A rubber sweeper hangs before and behind each castor of a factory cart and pushes small parts and swarf aside. It needs clamping evenly to the steel skirt behind it.

Heights are above the floor, widths from the skirt's middle.

- Skirt: 225 mm wide, lower edge at 35 mm.
- Rubber: 3 mm thick, 225 mm wide, from 4 to 56 mm.
- Rivets of 5 mm at -90, 0 and 90 mm, 45 mm high.
- The rubber must be free to bend both ways below the skirt.
- Knocks from loose parts; wet cleaning.
- Needed: 1,920 a year.

Three rivet heads alone would hold the rubber at three spots, and it would curl between them and tear at the holes. A steel strip in front spreads their grip over the full 225 mm.

It reaches from 35 to 56 mm. The upper edge ends with the rubber. The lower one matches the skirt's, so the 31 mm of free rubber bends at the same line whichever way the cart rolls. That makes the strip 21 mm high, with the rivets close to its middle.

I use 2 mm mild steel S235, laser cut with 5.2 mm holes. Its corners are rounded to 2 mm, and it is tumbled and powder coated, since it sits where feet and hands pass.

The model, in FreeCAD:

```python
"""Sweeper strip."""

import FreeCAD as App
import Part
from FreeCAD import Vector

SKIN = 2
CART_W = 920
TUNNEL_HALF = 235
SKIRT_W = CART_W / 2 - TUNNEL_HALF
SKIRT_FOOT = 35
RIVET_Z = 45
RIVET_HOLE = 5.2
SKIRT_PITCH = 90
SWEEPER_Z = (4, 56)
FORE = Vector(0, -1, 0)


def holes(shape, d, spots, way, depth):
    """Holes that enter at the spots."""
    return shape.cut([Part.makeCylinder(d / 2, depth, spot, way) for spot in spots])


def skirt_row(y, z):
    return [Vector(k * SKIRT_PITCH, y, z) for k in (-1, 0, 1)]


strip = Part.makeBox(SKIRT_W, SKIN, SWEEPER_Z[1] - SKIRT_FOOT, Vector(-SKIRT_W / 2, -SKIN, SKIRT_FOOT))
corners = [e for e in strip.Edges if abs(e.Length - SKIN) < 1e-6]
strip = strip.makeFillet(2, corners)
strip = holes(strip, RIVET_HOLE, skirt_row(0, RIVET_Z), FORE, SKIN)

result = strip
Part.show(result)
```
